Buoyancy blocks on a subsea vehicle are held down by M10 threaded rods, and the roof panels above are screwed to the same points. We need the piece that ends each rod.

- Datum: the block's top face. The rod's end stands 23 to 24.5 mm below it, in a 12 mm hole that opens to 24 mm for the top 49 mm.
- The roof's underside lies 16 mm above the datum and rests on this piece. An M8 screw comes through the roof and reaches 19 mm below its underside.
- At some places the head sits in a recess 52 mm across and 16 mm deep, so it must be turned from above. There the depths of the rod's end and of the hole count from the recess's floor, not from the block's face.
- Lift of the foam: up to about 500 N at each rod. The foam is brittle, so spread the load.
- Seawater to 3000 m. Weight counts, with 44 on each vehicle.
- 88 a year.

One turned piece can be nut, washer and roof post together. The head is 50 mm across and 16 mm high, so it fills the space under the roof exactly. It bears on 1500 mm² of foam round the 24 mm hole, which makes 500 N only 0.33 MPa.

Because the rod stops at least 23 mm down, a 22 mm sleeve reaches 48 mm into the block to meet it. The M10 thread is bored 27 mm deep from below and takes 23.5 to 25 mm of rod. The M8 hole is 21 mm deep from above, 2 mm more than the screw needs. Solid material stays between the two.

Acetal doesn't corrode, turns easily from bar and is strong enough over threads this long. A piece weighs about 65 g; in stainless steel it would be 370 g, or 13 kg more per vehicle. Two 6.2 mm holes on a 35 mm circle take a pin spanner, since a recess only 2 mm wider than the head leaves no room for a socket.

CAD program (CadQuery, mm):

```python
"""Tie nut."""

import cadquery as cq

TIE_D = 10
TIE_NUT = (50, 16)
TIE_SLEEVE = (22, 48)
TIE_THREAD = 26

TIE_NUT_OUTSIDE = [
    (TIE_SLEEVE[0] / 2 - 1, -TIE_SLEEVE[1]),
    (TIE_SLEEVE[0] / 2, 1 - TIE_SLEEVE[1]),
    (TIE_SLEEVE[0] / 2, 0),
    (TIE_NUT[0] / 2, 0),
    (TIE_NUT[0] / 2, TIE_NUT[1] - 1),
    (TIE_NUT[0] / 2 - 1, TIE_NUT[1]),
]

result = (
    cq.Workplane("XZ")
    .polyline([(0, -TIE_SLEEVE[1]), *TIE_NUT_OUTSIDE, (0, TIE_NUT[1])])
    .close()
    .revolve(360, (0, 0), (0, 1))
    .faces("<Z")
    .workplane()
    .hole(TIE_D, TIE_THREAD + 1)
    .faces(">Z")
    .workplane()
    .hole(8, 21)
    .faces(">Z")
    .workplane()
    .polarArray(35 / 2, 0, 360, 2)
    .hole(6.2, 8)  # for a pin spanner
)
```
